Each chiller has a removable cover on its left and right, 2,000 a year in all. Besides closing the side, a cover lets out 115 m³/h of warm air at under 3 m/s, and a spill running down it must stay outside.

Datum: x inward from the outer face, y back from the case front, z from the ground. In front it lies on a frame at y 1.2, with M4 nuts at x 9.5, z 145 and 285. Behind it seats on nut heads at y 429.6, x 9.5, z 145, 285 and 490.

The top cover's skirt ends at z 527. The base's underside is at z 70, and castor heads below it start at x 16. Inside, a base flange reaches up to z 90, a deck begins at z 346, pipes come to x 8.2, the foam round a valve at z 265 comes to x 6, and a tray wall above the deck stands at x 9. Mains parts stand there too, so each cover must be earthed: a wire with a 6.3 mm receptacle comes to y 410, z 512.

One panel can serve both sides if it is the same from either end, so front and rear edges both have three 5 mm holes at the same heights. In front the top one stays unused.

It is 1.2 mm DC01, turret punched, bent and powder coated. Before coating, a 6.3 mm earth tab is welded inside at y 410, z 512, and masked; the model leaves it out. From then on a cover fits one side only. Length is 431 mm; the rear flange clears the nut heads by 0.2 mm for the paint. Flanges of 14 mm take the screws. The bottom one tucks under the base and stops 2 mm short of the castor heads. An 8 mm ledge stiffens the top edge and clears the tray wall by 1 mm.

The air leaves by 102 louvres, 6 × 17, all from one tool. Each opens about 134 mm², so 115 m³/h passes at 2.3 m/s. They are pressed inward, 5.2 mm from the outer face, and miss the pipes by 3 mm and the valve's foam by 0.8 mm. Their tongues slope down and outward, so a spill runs out again. The field lies between base flange and deck.

The model, in CadQuery:

```python
"""Side panel. Lies on its outer face, with y upward from the ground and x = 0 at the middle of its length; until its earth tab is welded on, the same panel serves left and right."""

import cadquery as cq

HALF, DEPTH, HEIGHT = 159, 430, 559
SKIN = 1.2
BASE_Z = 70
SKIRT = 32
SEAM = 0.8
RETURN = 14
LEDGE = 8
LEDGE_Z = HEIGHT - SKIRT - SEAM
RIVET_HEAD = 0.8
COATS = 0.2
SIDE_L = DEPTH + RIVET_HEAD + COATS  # the covers clear the rear panel, and seat only on the heads of its rivet nuts
LOUVRE_L, LOUVRE_W, LOUVRE_H, LOUVRE_PITCH, LOUVRES, LOUVRE_Z = 53, 10.5, 4, (58, 13.55), (6, 17), 204
WIDE_M4 = 5

SIDE_X, SIDE_ZS = 149.5, (145, 285, 490)  # away from base and deck, so that the rear panel's edge can spring by the bends' scatter

BOTTOM = BASE_Z - SKIN - 0.3
SIDE_H = LEDGE_Z - BOTTOM
MIDDLE = (BOTTOM + LEDGE_Z) / 2
BEND = 2 * SKIN  # outer radius of the bends
GAP = BEND + 1
UP = (True, True, False)

# A tray with flanges on all four sides
inside = (
    cq.Workplane(origin=(0, MIDDLE, SKIN))
    .box(SIDE_L - 2 * SKIN, SIDE_H - 2 * SKIN, RETURN, centered=UP)
    .edges("<Z")
    .fillet(BEND - SKIN)
)
panel = (
    cq.Workplane(origin=(0, MIDDLE, 0))
    .box(SIDE_L, SIDE_H, RETURN, centered=UP)
    .edges("<Z")
    .fillet(BEND)
    .cut(inside)
)

# The corners are relieved
reliefs = (
    cq.Workplane(origin=(0, MIDDLE, 0))
    .rect(SIDE_L, SIDE_H, forConstruction=True)
    .vertices()
    .rect(2 * GAP, 2 * GAP)
    .extrude(RETURN)
)
panel = panel.cut(reliefs)

# The top flange is a lower ledge
panel = panel.cut(
    cq.Workplane(origin=(0, LEDGE_Z, LEDGE)).box(SIDE_L, 2 * BEND, RETURN, centered=UP)
)

# Louvres, open toward the top
slope = (
    cq.Workplane("YZ")
    .polyline([(-LOUVRE_W / 2, 0), (LOUVRE_W / 2, 0), (LOUVRE_W / 2, LOUVRE_H)])
    .close()
    .extrude(LOUVRE_L, both=True)
)
hood = (
    cq.Workplane("XZ")
    .polyline([
        (-LOUVRE_L / 2, 0),
        (LOUVRE_L / 2, 0),
        (LOUVRE_L / 2 - LOUVRE_H, LOUVRE_H),
        (-LOUVRE_L / 2 + LOUVRE_H, LOUVRE_H),
    ])
    .close()
    .extrude(LOUVRE_W / 2, both=True)
    .intersect(slope)
)
hoods = (
    cq.Workplane(origin=(0, LOUVRE_Z, 0))
    .rarray(*LOUVRE_PITCH, *LOUVRES)
    .eachpoint(lambda loc: hood.val().moved(loc))
)
panel = panel.union(hoods.translate((0, 0, SKIN))).cut(hoods)

# Screw holes through both side flanges
holes = (
    cq.Workplane("YZ")
    .pushPoints([(z, HALF - SIDE_X) for z in SIDE_ZS])
    .circle(WIDE_M4 / 2)
    .extrude(SIDE_L, both=True)
)
result = panel.cut(holes)
```
